In a survey drone's pod, one piece carries the camera's cradle and the electronics box between two upright side frames, 166.5 mm apart. Heights count from the main spar, which crosses the pod and reaches 17 mm to either side of the mid-plane. Both units sit on a face 27 mm to the belly side of that plane, with M3 screws 59 mm left and right of centre: the box at -72 and -20 mm, the cradle at +18 and +100 mm. A lens 64 mm across looks out through the piece at +59 mm. Each frame, 1.5 mm thick, offers a 3.2 mm hole at -52 mm and a 4 x 3.2 mm upright slot at +78 mm, both 32 mm from the mid-plane. The flat belly skin, 49 mm from the mid-plane, needs support near the rear end. At 4 g the camera pulls with 31 N and the box with under 10 N. 300 a year.

Eight screw points, four locating points and a support for the skin all have to keep their places. One printed nylon piece holds them without a jig, and at 300 a year it needs no mould.

It is a ladder, 188 x 166.3 mm and 1.8 mm thick, with one opening for the lens and one behind the box. Flanges 10 mm deep stiffen its sides and give glue area on the frames. Four 3 mm pegs set its place; the upright slots take up differences in length between print and frame.

The bosses are 8.4 mm across and 8 mm deep, for pressed-in M3 inserts, because threads cut in nylon wear when the camera is often removed. A cross rib stiffens each end. The rear one goes on down for 22 mm to the belly skin and is pierced by four slots to save mass.

The model, in build123d:

```python
"""Bay rails. A ladder for the electronics box and the camera's cradle. Four pegs locate it in the side frames, and its rear rib backs the belly.
z runs from tail to nose, with the main spar at z = 352; the mid-plane is y = 0, and the belly lies toward -y."""

import math
from bisect import bisect
from build123d import *

SKIN = 0.7
BOND = 0.15
DRAFT = 4
LINING = SKIN + BOND
PLY = 1.5
POD = [(10, 64, 17), (60, 73, 25), (120, 84, 35), (176, 93, 44), (250, 103, 50), (330, 108, 50), (420, 111, 50), (490, 111, 50), (550, 108, 49), (612, 100, 45)]
POD_R = 22
LENS_Z = 411
SPAR_Z = 352
FRAME_X = 84
PEG_D = 3
RAIL_PEGS = (300, 430)
RAIL_Y, RAIL_X, RAIL_FLANGE = -27, 59, 10
BOX_Z = 306
BOX_LUG = 26
CRADLE_LUG = 41
ALONG_Y = Rot(-90, 0, 0)  # a piece's +z turned toward the back
BASE = (Align.CENTER, Align.CENTER, Align.MIN)
HANGING = (Align.CENTER, Align.CENTER, Align.MAX)
SIDES = (-1, 1)


def cos(angle):
    return math.cos(math.radians(angle))


def tan(angle):
    return math.tan(math.radians(angle))


def fair(table, s, column=1):
    """The value at s on a fair curve through a table's rows, which never overshoots them."""
    at, value = [row[0] for row in table], [row[column] for row in table]
    rates = [(v - u) / (b - a) for a, b, u, v in zip(at, at[1:], value, value[1:])]
    slopes = [rates[0], *(2 * p * q / (p + q) if p * q > 0 else 0 for p, q in zip(rates, rates[1:])), rates[-1]]
    k = min(max(bisect(at, s) - 1, 0), len(rates) - 1)
    step = at[k + 1] - at[k]
    t = (s - at[k]) / step
    return (1 + 2 * t) * (1 - t) ** 2 * value[k] + t * (1 - t) ** 2 * step * slopes[k] + t * t * (3 - 2 * t) * value[k + 1] + t * t * (t - 1) * step * slopes[k + 1]


def across(table, s, wall, column=1):
    """What a wall measures in a section, where the table's curve runs at a slant."""
    return wall * math.hypot(1, (fair(table, s + 0.01, column) - fair(table, s, column)) / 0.01)


def box_sizes(table, radius, z, wall):
    half_w, half_d = fair(table, z), fair(table, z, 2)
    return half_w - across(table, z, wall), half_d - across(table, z, wall, 2), min(radius, 0.62 * half_d) - wall


def pod_height(x, z, wall=LINING):
    """Half the pod's depth at a place, less a wall."""
    half_w, half_d, radius = box_sizes(POD, POD_R, z, wall)
    flat = half_w - (half_d - radius) * tan(DRAFT) - radius / cos(DRAFT)
    return half_d - radius + math.sqrt(radius**2 - max(x - flat, 0) ** 2)


def plan(y=0):
    """A sketch plane with x and z as its axes; it extrudes toward the belly."""
    return Plane.XZ.offset(-y)


def peg():
    """Locates a sintered piece in a hole of a laminate sheet."""
    with BuildPart(mode=Mode.PRIVATE) as pin:
        Cylinder(PEG_D / 2, PLY + 0.6, align=BASE)
        chamfer(pin.edges().sort_by(Axis.Z)[-1], 0.5)
    return pin.part


RAIL_HOLES = [(side * RAIL_X, z + end * lug) for z, lug in ((BOX_Z, BOX_LUG), (LENS_Z, CRADLE_LUG)) for side in SIDES for end in SIDES]

low, high, width = BOX_Z - BOX_LUG - 8, LENS_Z + CRADLE_LUG + 8, 2 * FRAME_X - PLY - 0.2
with BuildPart() as rails:
    with BuildSketch(plan(RAIL_Y)):
        with Locations((0, (low + high) / 2)):
            Rectangle(width, high - low)
        for start, end in ((low + 8, SPAR_Z - 6), (SPAR_Z + 6, high - 6)):
            with Locations((0, (start + end) / 2)):
                RectangleRounded(2 * RAIL_X - 10, end - start, 6, mode=Mode.SUBTRACT)
        for start, end in ((low + 16, 324), (340, 362), (378, high - 16)):
            with Locations([(side * 72, (start + end) / 2) for side in SIDES]):
                SlotOverall(end - start, 14, rotation=90, mode=Mode.SUBTRACT)
    extrude(amount=1.8)
    with Locations([(side * (width / 2 - 0.6), RAIL_Y - RAIL_FLANGE / 2, (low + high) / 2) for side in SIDES]):
        Box(1.2, RAIL_FLANGE, high - low)
    with Locations([Pos(side * width / 2, RAIL_Y - RAIL_FLANGE / 2, z) * Rot(0, side * 90, 0) for side in SIDES for z in RAIL_PEGS]):
        add(peg())
    with Locations([(0, RAIL_Y - 4, z) for z in (BOX_Z - BOX_LUG, LENS_Z + CRADLE_LUG)]):
        Box(width, 8, 1.2)
    with BuildSketch(Plane.XY.offset(BOX_Z - BOX_LUG)):
        depth = pod_height(0, BOX_Z - BOX_LUG) + RAIL_Y
        with Locations((0, RAIL_Y - depth / 2)):
            Rectangle(2 * RAIL_X + 20, depth)
            with Locations((0, -2.5)), GridLocations(34, 1, 4, 1):
                SlotOverall(29, 10, mode=Mode.SUBTRACT)
    extrude(amount=0.6, both=True)
    with Locations([Pos(x, RAIL_Y, z) * ALONG_Y for x, z in RAIL_HOLES]):
        Cylinder(4.2, 8, align=HANGING)
        Cylinder(2, 8, align=HANGING, mode=Mode.SUBTRACT)

result = rails.part
```
